At the tail of a drone one bracket has to hold two antennas behind two plates that are 30 mm apart. It locates on the 5 mm round posts between the plates, 32.4 mm apart, and must go on before the upper plate. From the midpoint between the posts, on the lower plate: an SMA flange socket sits 16 mm back and 24.5 mm up, leaning 22° backward, with M2 screws 11.2 mm apart and a lead whose 4 mm plug must pass through. A dipole lies crosswise 20 mm back and 6 mm up; its hub is 4 mm across and 18 mm long, its wires are 1.3 mm, its 1.2 mm lead runs forward with a plug on its end, and it should go in from behind without tools. A receiver 19 mm wide lies between the posts. The bracket gets knocks and vibration, and 400 a year are needed.

Sleeves, a sloping head and a snap pocket in one piece would need a mould with several slides. At 400 a year, powder-printed PA12 does it without a tool, and it is tough enough to flex.

Two sleeves slide down over the posts. Their bores are 5.4 mm, but narrow to 4.7 mm near both ends, and a 1 mm slit lets each sleeve spring open and pinch its post, so no screw is needed. The sleeves leave room for the print, whose sizes stray by about 0.2 mm. A 4.9 mm bore could come out at 5.1 mm and pinch nothing; a 4.7 mm one comes out at 4.9 mm at most and still pinches by 0.1 mm. A sleeve as tall as the 30 mm gap could come out at 30.2 mm and meet the upper plate before the post does; these are 29.6 mm tall, and the longest stays 0.2 mm clear.

The webs stand 22 mm apart, which leaves the receiver 1.5 mm a side. They carry a 4 mm thick head at 22° for the SMA socket, and its 5 mm hole passes the 4 mm plug.

The dipole's hub sits in an 18.2 mm pocket between two shoulders, so it cannot slide sideways. A 1.1 mm finger under it has a barb that closes behind the hub. The barb gives way by 0.5 mm at 8.8 mm from the root, a strain of 1.1 %.

CAD program (build123d, mm):

```python
"""Tail mount. Slides over the tail posts; its sloping head takes the antenna socket, its keel the dipole. Drawn in its place on the drone: x and y from the drone's centre, y toward the nose, z from the ground. The midpoint between the posts, on the lower plate, is (0, -148, 17)."""

import math
from build123d import *

FLOOR_GAP = 3
CLAMP_T = 3
ARM_T = 8
LOWER_T = 3
POST_L = 30
ARM_Z = FLOOR_GAP + CLAMP_T
ARM_TOP = ARM_Z + ARM_T
BAY_Z = ARM_TOP + LOWER_T
TOP_Z = BAY_Z + POST_L
M2_CLEAR = 2.2
LEAD_IN = 0.3
TAIL_POST = (16.2, -148)
POST_D = 5
MOUNT_PLAN = [(20, -148, 0), (15.3, -155.5, 2), (17.4, -166, 2), (13.8, -170, 1), (13.8, -175.7, 1)]
MOUNT_SLEEVE_D, MOUNT_PLAY, MOUNT_WEB, MOUNT_THROAT = 9, 0.4, 11, -152.5
MOUNT_GRIP, MOUNT_LAND, MOUNT_SLIT = 0.3, 4, 1  # each slit sleeve pinches its post at both ends, even if printed 0.2 too wide
MOUNT_SLEEVE_L = POST_L - 0.4  # so that a sleeve printed 0.2 too long stays clear of the upper plate
SMA_Y, SMA_Z, SMA_TILT, HEAD_T, HEAD_TOP = -164, 41.5, 22, 4, 44
SMA_HOLES = 11.2
TUBE_X, TUBE_HOLE, SLIT_W, LEAD_HOLE = 12.4, 5.5, 1.5, 5
DIPOLE_Y = -168
DIPOLE_Z = 23
DIPOLE_WIRE = 1.3
DIPOLE_HUB = (4, 18)
FINGER_L, FINGER_T, FINGER_ROOT, FINGER_BARB, FINGER_PINCH, FINGER_GAP = 7.5, 1.1, 2, 0.4, 0.1, 0.8  # the spring finger under the dipole's hub
ON_FLOOR = (Align.CENTER, Align.CENTER, Align.MIN)
HANGING = (Align.CENTER, Align.CENTER, Align.MAX)


def flip_x(corners):
    return [(-c[0], *c[1:]) for c in reversed(corners) if c[0]]


def pair(x, y):
    return [(x, y), (-x, y)]


def outline(corners):
    """A face through corners (x, y, radius)."""
    twice_area = sum(a[0] * b[1] - a[1] * b[0] for a, b in zip(corners, corners[1:] + corners[:1]))
    corners = corners if twice_area > 0 else corners[::-1]
    with BuildSketch(mode=Mode.PRIVATE) as face:
        with BuildLine():
            FilletPolyline(*[c[:2] for c in corners], radius=[c[2] for c in corners], close=True)
        make_face()
    return face.sketch


def lathed(profile):
    """A solid of revolution about z through points (radius, z)."""
    with BuildPart(mode=Mode.PRIVATE) as body:
        with BuildSketch(Plane.XZ):
            Polygon(*profile, align=None)
        revolve(axis=Axis.Z)
    return body.part


SMA_PLACE = Location((0, SMA_Y, SMA_Z), (SMA_TILT, 0, 0))

slope = math.tan(math.radians(SMA_TILT))
front, rear = MOUNT_PLAN[0][1], MOUNT_PLAN[-1][1]
head = lambda y, under=0.0: (y, SMA_Z + (y - SMA_Y) * slope - under / math.cos(math.radians(SMA_TILT)))
keel_y, keel_z = DIPOLE_Y - DIPOLE_HUB[0], DIPOLE_Z - DIPOLE_HUB[0]
free, tight = (POST_D + MOUNT_PLAY) / 2, (POST_D - MOUNT_GRIP) / 2
bore = [(0, 0), (free, 0), (tight, 2 * LEAD_IN), (tight, MOUNT_LAND), (free, MOUNT_LAND + 1)]
hub, keel, pocket = DIPOLE_HUB[0] / 2, DIPOLE_HUB[0], DIPOLE_HUB[1] / 2 + FINGER_PINCH
seat, wire = FINGER_PINCH - hub, (DIPOLE_WIRE + MOUNT_PLAY) / 2
with BuildPart() as mount:
    with BuildSketch(Plane.YZ):
        Polygon((front, BAY_Z), (front, HEAD_TOP), head(SMA_Y + (HEAD_TOP - SMA_Z) / slope), head(rear), head(rear, HEAD_T), head(keel_y, HEAD_T + 2),
                (keel_y, keel_z), (DIPOLE_Y + DIPOLE_HUB[0], keel_z), align=None)
    extrude(amount=MOUNT_PLAN[0][0], both=True)
    with BuildSketch():
        add(outline(MOUNT_PLAN + flip_x(MOUNT_PLAN)))
    extrude(amount=TOP_Z, mode=Mode.INTERSECT)
    with BuildSketch(Plane.YZ):  # hollow between the two webs, but for the head and the keel
        Polygon((front, BAY_Z - 1), (front, HEAD_TOP + 1), (MOUNT_THROAT, HEAD_TOP + 1), (MOUNT_THROAT, HEAD_TOP - HEAD_T),
                head(SMA_Y + (HEAD_TOP - SMA_Z) / slope + 1, HEAD_T), head(rear - 1, HEAD_T), (rear - 1, DIPOLE_Z + DIPOLE_HUB[0]),
                (DIPOLE_Y + DIPOLE_HUB[0], DIPOLE_Z + DIPOLE_HUB[0]), (DIPOLE_Y + DIPOLE_HUB[0], BAY_Z - 1), align=None)
    extrude(amount=MOUNT_WEB, both=True, mode=Mode.SUBTRACT)
    with Locations(*[(x, y, BAY_Z) for x, y in pair(*TAIL_POST)]):
        Cylinder(MOUNT_SLEEVE_D / 2, MOUNT_SLEEVE_L, align=ON_FLOOR)
        add(lathed(bore + [(r, MOUNT_SLEEVE_L - z) for r, z in reversed(bore)]), mode=Mode.SUBTRACT)
        Box(MOUNT_SLIT, MOUNT_SLEEVE_D, MOUNT_SLEEVE_L, align=(Align.CENTER, Align.MIN, Align.MIN), mode=Mode.SUBTRACT)
    with Locations(SMA_PLACE):  # holes for the socket's lead and its screws, and a spare pair for antenna tubes, empty on this drone
        for places, d, deep in (([(0, 0)], LEAD_HOLE, HEAD_T + 1), (pair(SMA_HOLES / 2, 0), M2_CLEAR + 0.2, HEAD_T + 1), (pair(TUBE_X, 0), TUBE_HOLE, HEAD_T + 6)):
            with Locations(*places):
                Cylinder(d / 2, deep, align=HANGING, mode=Mode.SUBTRACT)
    with Locations((0, (front + SMA_Y) / 2, HEAD_TOP)):  # a relief slit; the antenna lead is threaded down the socket's hole, plug first
        Box(SLIT_W, front - SMA_Y, 3 * HEAD_T, align=HANGING, mode=Mode.SUBTRACT)
    with BuildSketch(Plane.YZ), Locations((DIPOLE_Y, DIPOLE_Z)):  # the hub's pocket, open behind and below, between two shoulders
        Circle(hub)
        Polygon((0, hub), (-keel, hub + LEAD_IN), (-keel, -keel), (keel, -keel), (keel, FINGER_GAP - hub), (0, FINGER_GAP - hub), align=None)
    extrude(amount=pocket, both=True, mode=Mode.SUBTRACT)
    with BuildSketch(Plane.YZ), Locations((DIPOLE_Y, DIPOLE_Z)):  # the wires' way through the shoulders
        Circle(wire)
        Polygon((0, wire), (-keel, wire + LEAD_IN), (-keel, -wire - LEAD_IN), (0, -wire), align=None)
    extrude(amount=MOUNT_PLAN[0][0], both=True, mode=Mode.SUBTRACT)
    with BuildSketch(Plane.YZ), Locations((DIPOLE_Y, DIPOLE_Z)):  # the finger, whose barb closes behind the hub
        Polygon((FINGER_L, seat), (-0.6, seat), (-1.3, seat + FINGER_BARB), (-keel, seat - LEAD_IN), (-keel, seat - FINGER_T), (FINGER_L, seat - FINGER_T), align=None)
    extrude(amount=pocket - FINGER_GAP, both=True)
    with Locations((0, DIPOLE_Y + FINGER_L, DIPOLE_Z + seat)):  # its root, a bar between the webs
        Box(2 * MOUNT_WEB, FINGER_ROOT, FINGER_ROOT, align=(Align.CENTER, Align.MIN, Align.MAX))
    with Locations((0, DIPOLE_Y + hub, DIPOLE_Z)):  # for the dipole's feed lead and its plug
        Cylinder(1.5, 2 * keel, rotation=(90, 0, 0), mode=Mode.SUBTRACT)

result = mount.part
```
